Two glove-port doors of 8 mm PVC meet in a doorway 1362 mm high without a post; a strip on the inner face of the left leaf must lap the right leaf, so that the latched right leaf keeps the left one shut. Measured to the right from the left leaf's edge, the right leaf begins at 2 mm, a gasket 8 mm wide is centred at 9 mm and squeezed to 2 mm between strip and leaf, and other parts leave the strip room from -21 to +20 mm. Inside it lies a stainless tube, 30 mm wide, 20 mm deep and 1320 mm long, which takes the bending from 45 N on the meeting edge and must be kept from acid fumes at 15 to 35 °C; a flat cover, to which the tube is glued at its middle only, closes the strip's inner side, and we build 20 cabinets a year.

PVC can be cemented to the leaf and grows with it, so the strip is routed from 25 mm PVC sheet. It is 36 mm wide: 19 mm are cemented to the left leaf and 15 mm lap the right one. Its length of 1358 mm clears the doorway by 2 mm at each end.

The tube gives the stiffness, so the PVC is only a housing. A pocket of 30.4 x 20.1 mm, open toward the cover, leaves side walls of 2.8 mm and 4.9 mm under the cemented face. The ends stay solid for 12 mm and shut the fumes out.

The pocket is 1334 mm long, 14 mm more than the tube. The tube's square ends thus clear the pocket's 6 mm corner radii, and the two materials can move: over 20 K they differ by about 1.33 m x 20 K x 0.054 mm/m K = 1.4 mm.

From the left leaf's edge outward the front face is cut back by 2 mm, which sets the room for the squeezed gasket.

CAD program (OpenSCAD, mm):

```openscad
// Astragal. Stiffens the meeting edge of the left leaf, and laps the right leaf with a gasket. Its cover shuts the core in against the fumes.
// Origin in the middle of the side that the cover closes: x to the right, y up, z toward the leaves. The left leaf's edge is at x = 1.

$fn = 96;
eps = 0.01;

function mid(pair) = (pair[0] + pair[1]) / 2;
function span(pair) = pair[1] - pair[0];

DOOR_GAP = 2;
LAP = 14;
GASKET = 2;
DRUM_DOOR_X = [32, 786];
DRUM_DOOR_Z = [436, 1826];
LEFT_LEAF_X = [DRUM_DOOR_X[0], mid(DRUM_DOOR_X) - DOOR_GAP / 2];
ASTRAGAL = [36, span(DRUM_DOOR_Z) - 2 * LAP - 4, 25];
ASTRAGAL_X = 407;
CORE_ROOM = [30.4, 20.1, 1334];
CORE_ROOM_R = 6;

width = ASTRAGAL[0];
length = ASTRAGAL[1];
depth = ASTRAGAL[2];
room_width = CORE_ROOM[0];
room_depth = CORE_ROOM[1];
room_length = CORE_ROOM[2];

// A rectangle with corner radius r, centred on the origin.
module rounded_rectangle(size, r) {
    offset(r = r)
        square([size[0] - 2 * r, size[1] - 2 * r], center = true);
}

module gasket_rebate() {
    x = LEFT_LEAF_X[1] - ASTRAGAL_X;
    translate([x, -length / 2 - eps, depth - GASKET])
        cube([width / 2 - x + eps, length + 2 * eps, GASKET + eps]);
}

module core_room() {
    translate([0, 0, -eps])
        linear_extrude(room_depth + eps)
            rounded_rectangle([room_width, room_length], CORE_ROOM_R);
}

difference() {
    translate([-width / 2, -length / 2, 0])
        cube(ASTRAGAL);
    gasket_rebate();
    core_room();
}
```
